The nozzle of a 40 A air plasma torch squeezes the arc, serves as the other pole of the pilot arc, and is the point that touches the sheet, with about 8 N, when the torch looks for its height. A brass cap lifts it by a face round an 11.5 mm opening; from that face, an insulating ring stops it 3 mm up and has a 14 mm socket down to 1 mm up, and the electrode's flat 5 mm tip rests in the nozzle 10 mm down, widens to a 7.46 mm shank by 7 mm down, and is blown 2 mm upward to draw the arc. A ceramic cup with a 13 mm opening ends 10 mm down, and shield air flows out between it and the nozzle; users change nozzles as they wear, and new torches take 500 a year.

The arc heats the tip, and the heat can leave only through the nozzle's own metal and the air, so it is copper, turned from bar. As a wearing part it should need few cuts.

- **Orifice:** 0.9 mm wide and 2.8 mm long. It passes 40 A through 0.64 mm², or 63 A/mm²; the cut is to be tested.
- **Seat:** a 9 mm drill leaves a 118° cone, and the electrode's 5 mm rim rests on it. The drill's point makes the seat without a further tool. The bore leaves 0.77 mm of air round the shank.
- **Flange:** 13.96 mm wide and 3 mm high. The socket centres it with 0.04 mm of play. The 11 mm body has 0.5 mm of play in the cap's opening, so the cap lifts without pushing it aside.
- **Tip:** it stands 4 mm past the ceramic, so copper and not the brittle cup meets the sheet. The body leaves 1 mm all round for the shield air.

The model, in build123d:

```python
"""Nozzle. Its tip lies on z = 0 and z points up the torch; the cap's face is at z = 14."""

import math
from build123d import *

CENTRING = 0.04  # play on the diameter of the flange in the insulating ring's socket
ORIFICE, NOZZLE_BORE, NOZZLE_CONE, NOZZLE_FLANGE, NOZZLE_SHOULDER, NOZZLE_TOP = 0.9, 9, 118, 14, 14, 17
ELECTRODE_Z = 4
ELECTRODE_TIP = 5


def outline(points, plane=Plane.XY, r=0):
    with BuildSketch(plane) as sketch:
        with BuildLine():
            Polyline(*points, close=True)
        make_face()
        if r:
            fillet(sketch.vertices(), r)
    return sketch.sketch


def turned(*points, mode=Mode.ADD):
    """Revolves (radius, z) points about z."""
    revolve(outline(points, Plane.XZ), Axis.Z, mode=mode)


def nozzle_cone(d):
    """The height at which the nozzle's inner cone has this diameter; the electrode's rim rests on it."""
    return ELECTRODE_Z + (d - ELECTRODE_TIP) / 2 / math.tan(math.radians(NOZZLE_CONE / 2))


flange = (NOZZLE_FLANGE - CENTRING) / 2
with BuildPart() as nozzle:
    turned((ORIFICE / 2, 0), (2.5, 0), (5.5, 5), (5.5, NOZZLE_SHOULDER), (flange, NOZZLE_SHOULDER), (flange, NOZZLE_TOP), (NOZZLE_BORE / 2, NOZZLE_TOP),
           *[(d / 2, nozzle_cone(d)) for d in (NOZZLE_BORE, ORIFICE)])

result = nozzle.part
```
